The suction nozzle of a dredging robot swings on two short pins, one on each side. Each pin is held at one end only, in a steel bracket 10 mm thick. This part backs up the bracket, so that the pin stands firm.

Measured from the bracket's outer face, outward positive:

- The pin is 20 mm thick and 52 mm long under its head, which is 28 mm across. It must reach to −28, that is 18 mm past the bracket's inner face.
- It has a 6.6 mm cross hole 9 mm under its head, and must neither turn nor come out.
- The swinging plate's bush loads the pin with up to 6.4 kN, centred at −20, in any direction across it.
- The pin must come out for service.
- Wastewater and grit; 60 a year.

A 10 mm bracket alone would hold the pin poorly. The load acts 15 mm from the bracket's middle, so the inner edge would have to bear about 6.4 × 15 / 6.7 from the tilting and half the load itself, 17.5 kN in all. A sleeve 24 mm long stretches the grip to 34 mm and brings this down to 6.4 × 27 / 22.7 + 6.4 / 2 = 10.8 kN. The length also puts the pin's end at −28 when its head rests on the sleeve.

It is turned from 304 and welded to the bracket. The outside is 32 mm, which leaves a 6 mm wall round the 20 mm bore. The bore is reamed after welding, in line with the bracket's hole, since the weld would pull it out of true.

A 6.6 mm hole crosses the sleeve 15 mm from the bracket, where it meets the pin's own hole. An M6 bolt through both stops the pin from turning and sliding, and comes out with two spanners.

The part in FreeCAD (millimetres):

```python
"""Pin sleeve."""

import FreeCAD as App
import Part
from FreeCAD import Vector

CLEAR = {3: 3.2, 4: 4.5, 6: 6.6, 8: 9, 10: 11, 12: 13.5}
EDGE = 0.5
LIFT_PIN_D = 20
SLEEVE_D = 32
SLEEVE_L = 24
CROSS_AT = 15

part = Part.makeCylinder(SLEEVE_D / 2, SLEEVE_L)
part = part.cut(Part.makeCylinder(LIFT_PIN_D / 2, SLEEVE_L + 2, Vector(0, 0, -1)))
part = part.makeChamfer(EDGE, [e for e in part.Edges if isinstance(e.Curve, Part.Circle)])
part = part.cut(
    Part.makeCylinder(CLEAR[6] / 2, 2 * SLEEVE_D, Vector(-SLEEVE_D, 0, CROSS_AT), Vector(1, 0, 0))
)

result = part
Part.show(result)
```
